At each end of a slide's two ball blocks, a rubber seal wipes the rail. This part backs the rubber, which is moulded and bonded onto it. On the carriage's two outermost ends, a pair of buffers also strikes its outer face. Datum: y from the rail's centre line, z from its base.

The rail's walls stand at y ±30 and its floor at z 12. The rubber lip needs at least 1.5 mm of room round the part on those sides. The table's underside is at z 46; two ribs, at y ±23.9 to ±26.9, hang from it down to z 44.5.

A 15 mm screw turns at z 31.5. M3 button-head screws clamp the part to a moulded cap at y ±13, z 23. Steel sleeves round these screws, 5 mm across, reach through the rubber to the part's inner face and bear the clamping force. A 10 mm boss comes through at y 17, z 39. The buffers, 14 mm across at y ±22.5, z 27, press with 4,500 N together. Grease and dust are normal. 4,000 a year.

The job is to hold a soft seal flat and spread a buffer's blow, so a flat steel plate will do. I cut it by laser from 1 mm DC01, which needs no tool at 4,000 a year. It is tumbled to take off the burrs and phosphated black and primed so that the rubber bonds.

The outline is 56 mm wide and starts at z 14.3. That leaves 2 mm to the walls and 2.3 mm to the floor for the lip. It steps in at z 40.7 to about 46 mm wide, which passes between the ribs, and ends at z 45.2, under the table. The corners are rounded 1 mm.

The screw passes through a 16 mm hole with 0.5 mm all round. The clamping screws have 3.4 mm holes, and the boss a 10.4 mm one. Each has 0.2 mm all round, so the boss does not bind, though it stops the plate turning before the screws do. The buffers press through the plate on the rubber and cap behind it, close beside the steel sleeves. Under 2,250 N a side the rubber gives by a few tenths of a millimetre and the sleeves do not, so the plate bends over them. From a sleeve's edge at y 15.5 to the plate's own at y 28, 1 mm DC01 springs back from only about 0.1 mm (200 MPa × 12.5² / (2 × 210,000 MPa × 1) = 0.07 mm under an even load), so a full blow leaves its ends bent inward. That shifts the lip along the rail, not off it, but after such a blow the plate and its seal must be looked at, and changed if the lip no longer touches all round.

The model, in build123d:

```python
"""Seal plate, drawn flat: x runs across the rail from its centre line, y is the height above its base."""

from build123d import *

BLOCK_Y = 28.8
BLOCK_BOTTOM, BLOCK_SHOULDER, BLOCK_TOP, PAD_W, BLOCK_CHAMFER = 13.5, 41.5, 46, 47.5, 1
CAP_SCREW_Y = 13
CAP_SCREW_Z = 23
PORT_Y = 17
PORT_Z = 39
PORT_BOSS = 10
SEAL_BORE = 16
BOSS_PLAY = 0.4  # in seal and plate, on the diameter
PLATE_T, PLATE_INSET, PLATE_R = 1, 0.8, 1
AXIS_Z = 31.5
M3_CLEAR = 3.4
SIDES = (-1, 1)
CAP_SCREWS = [(s * CAP_SCREW_Y, CAP_SCREW_Z) for s in SIDES]


def block_outline(inset=0):
    """A block seen from its end, without its grooves."""
    y, pad = BLOCK_Y - inset, PAD_W / 2 - inset
    low, shoulder, top = BLOCK_BOTTOM + inset, BLOCK_SHOULDER - inset, BLOCK_TOP - inset
    half = [(y - BLOCK_CHAMFER, low), (y, low + BLOCK_CHAMFER), (y, shoulder), (pad, shoulder), (pad, top)]
    with BuildSketch() as outline:
        Polygon(*half, *[(-u, v) for u, v in reversed(half)], align=None)
    return outline.sketch


def seal_holes(round_screws):
    with BuildSketch() as holes:
        with Locations((0, AXIS_Z)):
            Circle(SEAL_BORE / 2)
        with Locations(CAP_SCREWS):
            Circle(round_screws / 2)
        with Locations((PORT_Y, PORT_Z)):
            Circle((PORT_BOSS + BOSS_PLAY) / 2)
    return holes.sketch


def plate_outline():
    with BuildSketch() as outline:
        add(block_outline(PLATE_INSET))
        fillet(outline.vertices(), PLATE_R)
    return outline.sketch


with BuildPart() as plate:
    with BuildSketch():
        add(plate_outline())
        add(seal_holes(M3_CLEAR), mode=Mode.SUBTRACT)
    extrude(amount=PLATE_T)

result = plate.part
```
